To tilt a winding needle's nozzle, an air cylinder at the rear works a link at the front through this lever, which lies along the needle arm's flank. From its fulcrum, a 10 mm shoulder with 10.4 mm between flank and head and a 12 mm bush, a 10 mm roller lies 102.5 mm behind and 46 mm below and rises 18 mm straight up, and the link's 4 mm pin lies 144.5 mm in front; the link, 3.8 mm thick, and a 1.2 mm wire running down 124.5 mm in front both lie 4 mm out from the flank. The roller pushes with up to 482 N, the needle must slide 3 mm either way along it and come off it forward, the lever passes a window 20 to 84 mm below the fulcrum at 58 to 71 mm behind, the whole head accelerates at 53 m/s², and 200 are needed a year.

This lever rides on a head that accelerates at 53 m/s², so it is 7075, milled to a thickness of 10 mm and hard anodised, since the roller runs in it.

From the fulcrum the tail is cranked down 46 mm. That brings it to the roller and through the window. The tail ends in an open jaw 10.05 mm high, so the needle slides along the roller and comes off forward. As the roller rises it runs 6.7 mm into the jaw, which has room for 8 mm.

The jaw's lips are 6 mm thick. Their weakest section lies in the curve at the root, 10 mm from the roller's axis and 6.2 mm thick, and sees 482 × 10 / (10 × 6.2² / 6) = 75 N/mm².

The nose carries 482 × 102.5 / 144.5 = 342 N and tapers from 24 mm at the fulcrum to 11 mm. A 4 mm fork holds the link's pin at both ends. Behind it a slot 5 × 12 mm lets the wire through while the lever swings.

The part in build123d (millimetres):

```python
"""Tilt rocker."""

from functools import cache
from build123d import *

UP = (0, 0, 1)
RIGHT = (1, 0, 0)
BACK = (0, 1, 0)
CUT = Mode.SUBTRACT
CROSS_T = 12
SEAT_T = 10
NEEDLE_Y, FLANK = -180, -4  # the levers lie along the flank of holder, arm and bar
NOZZLE_DROP = 7
CRANK = 13
LEVER_W, LEVER_PLAY, NOZZLE_X = 10, 0.2, -8  # nozzle block and rocker; the wire runs in the plane NOZZLE_X
ROCKER_Z, YOKE_PIN_Z = 170, 124
ROCKER_Y = -48.5
TILT_DEPTH = 64
TILT_Y = SEAT_T + CROSS_T + TILT_DEPTH / 2
FIT = 0.02
DARK = "#55585a anodised aluminium"


def frame(origin, z=UP, x=None):
    return Plane(origin=tuple(origin), z_dir=tuple(z), x_dir=x).location


def rectangle(u0, u1, v0, v1, r=0):
    return [(u0, v0, r), (u1, v0, r), (u1, v1, r), (u0, v1, r)]


def outline(plane, corners):
    """A sketch through corners (u, v) or (u, v, radius)."""
    with BuildSketch(plane) as sketch:
        Polygon(*[c[:2] for c in corners], align=None)
        for u, v, r in (c for c in corners if len(c) > 2 and c[2]):
            fillet(sketch.vertices().sort_by_distance((u, v, 0))[0], r)
    return sketch.sketch


def prism(axis, corners, start, end, mode=Mode.ADD):
    """An outline drawn along x (corners in y, z), y (x, z) or z (x, y)."""
    plane, way = {"x": (Plane.YZ.offset(start), RIGHT), "y": (Plane.XZ.offset(-start), BACK), "z": (Plane.XY.offset(start), UP)}[axis]
    extrude(outline(plane, corners), amount=end - start, dir=way, mode=mode)


def boss(points, way, d, length, mode=Mode.ADD):
    with Locations(*[frame(p, way) for p in points]):
        Cylinder(d / 2, length, align=(Align.CENTER, Align.CENTER, Align.MIN), mode=mode)


def bore(points, way, d, depth):
    boss(points, way, d, depth, CUT)


PIECES = {}


def listed(name, entry):
    PIECES[name] = entry
    return cache


def made(name, material, finish, **more):
    return listed(name, {"folder": name.lower().replace(" ", "_"), "material": material, "finish": finish, **more})


NOZZLE_FLOAT = 0.04
LEVER_X, BLOCK_FACES = ((FLANK - gap - LEVER_W, FLANK - gap) for gap in (LEVER_PLAY, NOZZLE_FLOAT / 2))  # faces of the rocker and of the nozzle block
WIRE_Y = NEEDLE_Y + NOZZLE_DROP
FORK_GAP = 4
FULCRUM_D = 10
YOKE_ROLLER_D = 10
PIVOT_PLAY = 0.05
BUSH_D = FULCRUM_D + 2
LINK_Y = NEEDLE_Y - CRANK
LINK_PIN_D = 4
ROCKER_NOSE, ROCKER_TAIL, ROCKER_DROP, ROCKER_HALF = LINK_Y - ROCKER_Y, TILT_Y - ROCKER_Y, YOKE_PIN_Z - ROCKER_Z, 12
TAIL_HALF, TAIL_KNEE, ROLLER_RUN = 11, (43, 30), 8  # the jaw has so much room for the roller to run in as the nozzle tilts
ROCKER_SLOTS = {"fork": (FORK_GAP, ROCKER_NOSE - 10, ROCKER_NOSE + 7), "wire slot": (5, WIRE_Y - ROCKER_Y - 8, WIRE_Y - ROCKER_Y + 4)}


@made("Tilt rocker", "aluminium 7075-T6", DARK)
def make_tilt_rocker():  # its tail is cranked down to the yoke, and open, so the needle comes off the roller toward the front
    tip, end, jaw, root = ROCKER_NOSE - 5, ROCKER_TAIL + 6, (YOKE_ROLLER_D + PIVOT_PLAY) / 2, ROCKER_TAIL - YOKE_ROLLER_D / 2 - ROLLER_RUN
    upper, lower = ([(tip, s * 5.5, 4), (s * 5.5, s * ROCKER_HALF, 10), (knee, ROCKER_DROP + s * TAIL_HALF, 10),
                     (end, ROCKER_DROP + s * TAIL_HALF, 3), (end, ROCKER_DROP + s * jaw, 1), (root, ROCKER_DROP + s * jaw, 4.5)] for s, knee in zip((1, -1), TAIL_KNEE))
    with BuildPart() as part:
        prism("x", upper + lower[::-1], *LEVER_X)
        bore([(LEVER_X[0], 0, 0)], RIGHT, BUSH_D, LEVER_W)
        bore([(LEVER_X[0], ROCKER_NOSE, 0)], RIGHT, LINK_PIN_D - FIT, LEVER_W)
        for width, *span in ROCKER_SLOTS.values():
            prism("z", rectangle(NOZZLE_X - width / 2, NOZZLE_X + width / 2, *span, 1.8), -ROCKER_HALF, ROCKER_HALF, CUT)
    return part.part


result = make_tilt_rocker()
```
